Two identical arms hold the front roller of a pool cleaner under its cross tube; this is one of them.

Take the centre of the tube's end face as datum, z outward. The tube is 22 mm across with a 17 mm bore. A post in the bore ends at z −13 and takes a 2.9 mm screw. A key, 2 mm wide, runs along the bore on the side away from the roller. The roller's axis is parallel to the tube's, 28.5 mm away. Its 6 mm steel shaft ends at z −13, and the roller's soft body begins at z −31. The shaft turns in the arm at about 1.2 turns a second, wet and with grit about.

Knocks on the pool's wall put up to 55 N on the shaft, from any side. 60,000 a year, in full sun.

The shaft lies well inboard of the tube's end, so the arm needs more than a flat link. It has a plate outside, a plug into the tube, and a long boss that reaches 30 mm in to the roller, leaving 1 mm beside it. I mould it in one piece of ASA, which stands the sun; at this speed and load the wet shaft can run in it directly.

The shaft's hole is 17.5 mm deep and closed at its outer end. An arm at each end keeps the roller from tilting. As the hole narrows by 0.6° a side, a new shaft bears near its end, not along the whole length: on 2 mm of it, 55 N press with 55 / (2 × 6) = 4.6 MPa, about a tenth of what ASA stands, and wear then spreads the load. It is 6.6 mm wide at the mouth and narrows for the mould, which leaves room for grit to wash out.

The plug is 16.8 mm across and 13 mm long, with a slot for the key. It is hollow, and the screw's head sits at its bottom. The plate is a dish 8 mm deep with a 2.5 mm floor, stiff without a thick section that would sink.

The boss is slim at its inner end for the same reason. From z −22 to −30 it is 11.8 to 11.6 mm across, which leaves a wall of 2.5 to 2.7 mm round the shaft's hole. A stouter end, 16 to 19 mm across, would have a wall 4.6 to 6.2 mm thick, which would sink or form voids and pull the hole out of round. 55 N at the mouth bend the slim end with only 55 × 8 / 147 = 3 MPa, and a radius of 0.8 mm at its root saves it from a sharp notch.

The model, in build123d:

```python
"""Roller arm."""

import math
from functools import cache
from build123d import *

WALL = 2.5
CUT = Mode.SUBTRACT
CLEAR = 3.3
ROLLER_AT = (-258, 26)
ROLLER_HALF = 77
ROLLER_SHAFT_D = 6
BEAM_AT, BEAM_R, BEAM_HALF, ARM_CUP = (-249, 53), 11, 108, 13
ARM_L = math.dist(ROLLER_AT, BEAM_AT)


def slope(degrees):
    return math.tan(math.radians(degrees))


def peg(d, z0, z1, x=0, y=0, draft=0.6):
    """A round boss or core pin, d across at z0, that narrows toward z1."""
    plane = Plane((x, y, z0), z_dir=(0, 0, z1 - z0))
    tip = d / 2 - abs(z1 - z0) * slope(draft)
    return Solid.make_cone(d / 2, tip, abs(z1 - z0), plane) if draft else Solid.make_cylinder(d / 2, abs(z1 - z0), plane)


def ring(points, r=0):
    """A closed outline through points, with round corners."""
    wire = Wire.make_polygon(points)
    return wire.fillet_2d(r, wire.vertices()) if r else wire


def pad(x0, x1, y0, y1, z0, z1, r=0, draft=0.6):
    """A rib, pad or pocket that has these sizes at z0 and narrows toward z1."""
    (x0, x1), (y0, y1) = sorted((x0, x1)), sorted((y0, y1))
    steps = ((z0, 0), (z1, abs(z1 - z0) * slope(draft)))
    return Solid.make_loft([ring([(x0 + e, y0 + e, z), (x1 - e, y0 + e, z), (x1 - e, y1 - e, z), (x0 + e, y1 - e, z)], r and r - e) for z, e in steps], True)


def round_corner(wire, at, radius):
    return wire.fillet_2d(radius, wire.vertices().sort_by_distance(at)[:1])


def turned(points):
    """A solid of revolution about z from its (r, z) outline; a third number rounds that corner."""
    wire = ring([(r, 0, z) for r, z, *_ in points])
    for r, z, radius in (point for point in points if len(point) == 3):
        wire = round_corner(wire, (r, 0, z), radius)
    return Solid.revolve(Face(wire), 360, Axis.Z)


@cache
def make_roller_arm():
    """Its z points outward from the beam's end, and the roller's axis lies toward -y."""
    reach = BEAM_HALF - ROLLER_HALF - 1
    with BuildPart() as arm:
        add(pad(-BEAM_R - 0.5, BEAM_R + 0.5, -ARM_L - BEAM_R - 0.5, BEAM_R + 0.5, 0, 8, BEAM_R + 0.4, 2))
        add(pad(-8.8, 8.8, -ARM_L - 8.8, 8.8, WALL, 9, 8.7, -2), mode=CUT)
        with Locations((0, -ARM_L)):
            add(turned([(0, 1), (10.9, 1), (10.6, 8 - reach), (5.9, 8 - reach, 0.8), (5.8, -reach), (0, -reach)]))  # slim at its end, so that the wall round the shaft's hole doesn't sink
            add(peg(16.4, WALL + 1, 10.5 - reach, draft=1) - peg(10.6, 10 - reach, -10), mode=CUT)
            add(peg(ROLLER_SHAFT_D + 0.6, -reach, -12.5), mode=CUT)
        add(peg(2 * (BEAM_R - WALL) - 0.2, 0.5, -ARM_CUP))
        add(peg(10.6, WALL + 1, WALL - ARM_CUP), mode=CUT)
        add(pad(-1.1, 1.1, 7.1, 10, 0, -ARM_CUP - 1, 0, -0.6), mode=CUT)
        add(peg(CLEAR, -ARM_CUP - 1, 0, draft=0), mode=CUT)
    return arm.part


result = make_roller_arm()
```
